A 13 m planing boat needs a strip along its port side that closes the gap between bottom and topside, and turns spray outward. Four are needed a year.

Positions are x aft of the bow, distance from the centreline and height above the keel:
- Bottom plate, 8 mm, lower outer edge: 1,201 out and 510 up from x 7,900 to the stern; 1,057 and 661 at x 5,100; 724 and 892 at x 3,425.
- Side plate, 5 mm, outer face at those heights: 1,308, 1,148 and 813 out.
- The stem is a 10 mm bar on the centreline. The bottom closes on it at about x 600, 1,324 up, and the side at x 533, 1,335 up.
- The transom leans aft by 13 degrees; its outer face is at x 12,318 at this height.
- Slamming pressure is 60 kPa, in salt water. All seams must be watertight.

The two edges lie at equal heights at every station, so the strip can be level across and curve only lengthwise. That lets it be laser cut in the flat and rolled, from 5052-H32 sheet, which welds well and stands salt water. At 11.8 m it is longer than common sheet, so it is cut as two lengths under 6 m and butt welded. The model still has it as one length.

It is flat from the stern to x 7,900. From there it rises on a radius of 26 m through 8.7 degrees, then runs straight to x 533. It is about 100 mm wide aft and narrows to the bow.

The forward end runs on to a point at x 533, with the inner edge along the stem's face, 5 mm off the centreline. A strip that stopped at x 600, where the side still stands 20 mm clear of the stem, would leave a triangle 20 mm wide and 67 mm long open into the hull.

The bottom plate's edge is square, so its outer face ends at x 607, 7 mm out from the stem's face. Just ahead of that end the strip steps in to the stem. If it kept to the bottom's line instead, a slit 7 mm wide and 29 mm long would stay open beside the stem. The step leaves a gap of 2.5 mm at most, which the weld fills.

Load doesn't set the thickness: 0.5 x 0.06 x (100/8)² is only 5 MPa. I take 8 mm to match the bottom, so that the long seam joins equal plates.

The outer edge butts against the side's inner face. The after end runs past the transom's edge to its outer face, where it can be welded from outside.

The part in CadQuery (millimetres):

```python
"""Port chine."""

import math
import cadquery as cq

DEADRISE = 23
FLARE = 12
RAKE = 13
TRANSOM_X = 12200  # at the keel
BOTTOM_T = 8
SHELL_T = 5
TRANSOM_T = 12
KEEL_T = 10  # of the stem too
CHINE_Z = 510
STEM_STEP_X = 608  # where the inner edge steps in to the stem, on the upper face; on the lower face the step lies at 606.8, just ahead of the bottom plate's end
BOTTOM_ROLL_X, BOTTOM_RULING, BOTTOM_BANDS = 3790, 20, ((1550, 12.5), (1060, 29.5), (3300, 12.5))
CHINE_ROLL_X, CHINE_BANDS = 7900, ((26000, 8.7),)
SIDE_ROLL, SIDE_BANDS = (7300, -1310, 520), ((12000, 13.6), (30000, 5.25))
RULING_LEAN = -0.25  # of the roll lines in the side plates
GAP = 0.02
LAND = 10  # flat between two rolled bands


def sin(a):
    return math.sin(math.radians(a))


def cos(a):
    return math.cos(math.radians(a))


def tan(a):
    return math.tan(math.radians(a))


class Skin:
    """The outer face of a plate: flat, then rolled inward in bands (radius, angle) about lines along ruling.
    A place on it is s (along the middle of the plate, round the roll), w (along the roll lines) and a depth."""

    def __init__(self, origin, normal, thick, onward=(1, 0, 0), ruling=None, bands=()):
        origin, onward, inward = cq.Vector(origin), cq.Vector(onward), cq.Vector(normal).normalized() * -1
        self.thick = thick
        along = inward.cross(cq.Vector(ruling)) if ruling else onward
        along = (along - inward * along.dot(inward)).normalized()
        self.along = along * math.copysign(1, along.dot(onward))
        self.across = inward.cross(self.along)
        self.frame = [v.toTuple() for v in (origin, self.along, self.across, inward)]
        self.runs = [(0, 0, 0, 0, 0)]  # s, a, b, heading, radius at the start of each flat or band
        s = a = b = turn = 0
        for radius, angle in bands:
            self.runs.append((s, a, b, turn, radius))
            a, b = a + radius * (sin(turn + angle) - sin(turn)), b + radius * (cos(turn) - cos(turn + angle))
            s, turn = s + math.radians(angle) * (radius - thick / 2), turn + angle
            self.runs.append((s, a, b, turn, 0))
            s, a, b = s + LAND, a + LAND * cos(turn), b + LAND * sin(turn)

    def profile(self, s, depth=0):
        s0, a, b, turn, radius = next((r for r in self.runs[::-1] if s >= r[0]), self.runs[0])
        if not radius:
            return a + (s - s0) * cos(turn) - depth * sin(turn), b + (s - s0) * sin(turn) + depth * cos(turn)
        now = turn + math.degrees((s - s0) / (radius - self.thick / 2))
        return a - radius * sin(turn) + (radius - depth) * sin(now), b + radius * cos(turn) - (radius - depth) * cos(now)

    def at(self, s, w, depth=0):
        a, b = self.profile(s, depth)
        return tuple(o + a * x + w * y + b * z for o, x, y, z in zip(*self.frame))

    def find(self, point):
        """s, w and depth of a point."""
        a, w, b = (sum((p - o) * k for p, o, k in zip(point, self.frame[0], axis)) for axis in self.frame[1:])
        for s0, a0, b0, turn, radius in self.runs[::-1]:
            ahead, deep = (a - a0) * cos(turn) + (b - b0) * sin(turn), (b - b0) * cos(turn) - (a - a0) * sin(turn)
            if ahead >= 0 and radius:
                return s0 + math.atan2(ahead, radius - deep) * (radius - self.thick / 2), w, radius - math.hypot(ahead, radius - deep)
            if ahead >= 0:
                return s0 + ahead, w, deep
        return a, w, b

    def depth(self, point):
        return self.find(point)[2]


def root(function, x):
    for _ in range(40):
        y = function(x)
        if abs(y) < 1e-6:
            break
        x -= max(-400, min(400, y * 0.01 / (function(x + 0.01) - y)))
    return x


def valley(skin):
    """An inside corner."""
    return lambda outer, inner: -skin.depth(outer)


def within(skin, by=0):
    """Butted against the other plate's inner face."""
    return lambda outer, inner: min(skin.depth(outer), skin.depth(inner)) - skin.thick - by


def flush(skin):
    """Run past the other plate's edge, to its outer face."""
    return lambda outer, inner: skin.depth(inner)


def under(axis, value):
    return lambda outer, inner: value - max(outer["xyz".index(axis)], inner["xyz".index(axis)])


def arc_centre(a, m, b):
    """The centre of the arc through three points; None if they lie in line."""
    p, q = complex(*m) - complex(*a), complex(*b) - complex(*a)
    twice = 2 * (p.conjugate() * q).imag
    return complex(*a) - 1j * (abs(p) ** 2 * q - abs(q) ** 2 * p) / twice if abs(twice) > 0.06 * abs(q) else None


def spile(skin, near, limits):
    """The edges of a plate in the flat, one list of arcs (start, middle, end) for each limit.
    A point among the limits says roughly where the next corners lie."""

    def clear(limit, s, w):
        f = lambda s, w: limit(skin.at(s, w), skin.at(s, w, skin.thick))
        return f(s, w) / math.hypot(f(s + 0.5, w) - f(s - 0.5, w), f(s, w + 0.5) - f(s, w - 0.5)) - GAP

    def corner(one, two, s, w):
        for _ in range(80):
            f, g = clear(one, s, w), clear(two, s, w)
            if abs(f) + abs(g) < 1e-5:
                return s, w
            fs, fw, gs, gw = clear(one, s + 1, w) - f, clear(one, s, w + 1) - f, clear(two, s + 1, w) - g, clear(two, s, w + 1) - g
            ds, dw = (g * fw - f * gw) / (fs * gw - fw * gs), (f * gs - g * fs) / (fs * gw - fw * gs)
            step = min(1, 400 / math.hypot(ds, dw))
            s, w = s + ds * step, w + dw * step
        raise ValueError(f"two edges don't meet near {skin.at(s, w)}")

    def between(limit, a, b):
        spot = lambda k: ((a[0] + b[0]) / 2 - k * (b[1] - a[1]) / math.dist(a, b), (a[1] + b[1]) / 2 + k * (b[0] - a[0]) / math.dist(a, b))
        return spot(root(lambda k: clear(limit, *spot(k)), 0))

    def arcs(limit, a, b):
        m = between(limit, a, b)
        centre, tests = arc_centre(a, m, b), (between(limit, a, m), between(limit, m, b))
        if centre is None:
            fair = all(arc_centre(a, p, b) is None for p in tests)
        else:
            fair = all(abs(abs(complex(*p) - centre) - abs(complex(*a) - centre)) < 0.04 for p in tests)
        return [(a, m, b)] if fair or math.dist(a, b) < 60 else arcs(limit, a, m) + arcs(limit, m, b)

    sides = []
    for item in limits:
        if callable(item):
            sides.append((item, near))
        else:
            near = item
    corners = [corner(sides[k - 1][0], limit, *skin.find(spot)[:2]) for k, (limit, spot) in enumerate(sides)]
    return [arcs(limit, corners[k], corners[(k + 1) % len(sides)]) for k, (limit, _) in enumerate(sides)]


def bow_lines(path, arcs):
    """Draw on through arcs (start, middle, end), straight where they lie in line."""
    for a, m, b in arcs:
        path = path.lineTo(*b) if arc_centre(a, m, b) is None else path.threePointArc(m, b)
    return path


def blank(skin, near, limits):
    """The face of a plate, as it is cut in the flat."""
    arcs = [arc for side in spile(skin, near, limits) for arc in side]
    outline = bow_lines(cq.Workplane("XY").moveTo(*arcs[0][0]), arcs).close()
    return cq.Face.makeFromWires(outline.val())


def rolled(skin, face):
    """A flat face, rolled onto its skin. The edges stay square to the plate."""
    box, fence = face.BoundingBox(), []
    marks = [box.xmin - 50, *(run[0] for run in skin.runs[1:] if box.xmin - 50 < run[0] < box.xmax + 50), box.xmax + 50]
    spans = [(a, (a + b) / 2, b) for a, b in zip(marks, marks[1:])]
    outer = [[skin.profile(s) for s in span] for span in spans]
    inner = [[skin.profile(s, skin.thick) for s in span[::-1]] for span in spans[::-1]]

    slab = cq.Workplane(cq.Plane(skin.at(0, box.ymax + 50), skin.along, skin.across * -1)).moveTo(*outer[0][0])
    slab = bow_lines(slab, outer).lineTo(*inner[0][0])
    slab = bow_lines(slab, inner).close().extrude(box.ylen + 100)

    for edge in face.Edges():
        count = max(6, round(edge.Length() / 50))
        spots = edge.positions([k / count for k in range(count + 1)])
        rails = [
            cq.Edge.makeSpline([cq.Vector(skin.at(p.x, p.y, depth)) for p in spots], parameters=list(range(count + 1)))
            for depth in (-5, skin.thick + 5)
        ]
        fence.append(cq.Face.makeRuledSurface(*rails))
    parts = slab.val().split(cq.Shell.makeShell(fence)).Solids()
    return min(parts, key=lambda part: abs(part.Volume() - face.Area() * skin.thick))


def plate(skin, near, limits):
    """A plate on its skin, cut to its limits."""
    return cq.Workplane(obj=rolled(skin, blank(skin, near, limits)))


FORWARD = (-1, 0, 0)
BOTTOM = Skin((BOTTOM_ROLL_X, 0, 0), (0, -sin(DEADRISE), -cos(DEADRISE)), BOTTOM_T, FORWARD,
              (cos(BOTTOM_RULING), -sin(BOTTOM_RULING) * cos(DEADRISE), sin(BOTTOM_RULING) * sin(DEADRISE)), BOTTOM_BANDS)
CHINE = Skin((CHINE_ROLL_X, 0, CHINE_Z), (0, 0, -1), BOTTOM_T, FORWARD, (0, 1, 0), CHINE_BANDS)
SIDE = Skin(SIDE_ROLL, (0, -cos(FLARE), -sin(FLARE)), SHELL_T, FORWARD, (RULING_LEAN, -tan(FLARE), 1), SIDE_BANDS)
TRANSOM = Skin((TRANSOM_X, 0, 0), (cos(RAKE), 0, -sin(RAKE)), TRANSOM_T, (0, 1, 0))
STERN_CHINE = (12300, -1250, CHINE_Z)
STEM_CHINE = (600, 0, 1320)
AT_KEEL = under("y", -KEEL_T / 2)  # along the face of keel and stem


def make_port_chine():
    return plate(CHINE, STERN_CHINE, [flush(TRANSOM), within(SIDE), STEM_CHINE, AT_KEEL, under("x", STEM_STEP_X), valley(BOTTOM)])


result = make_port_chine()
```
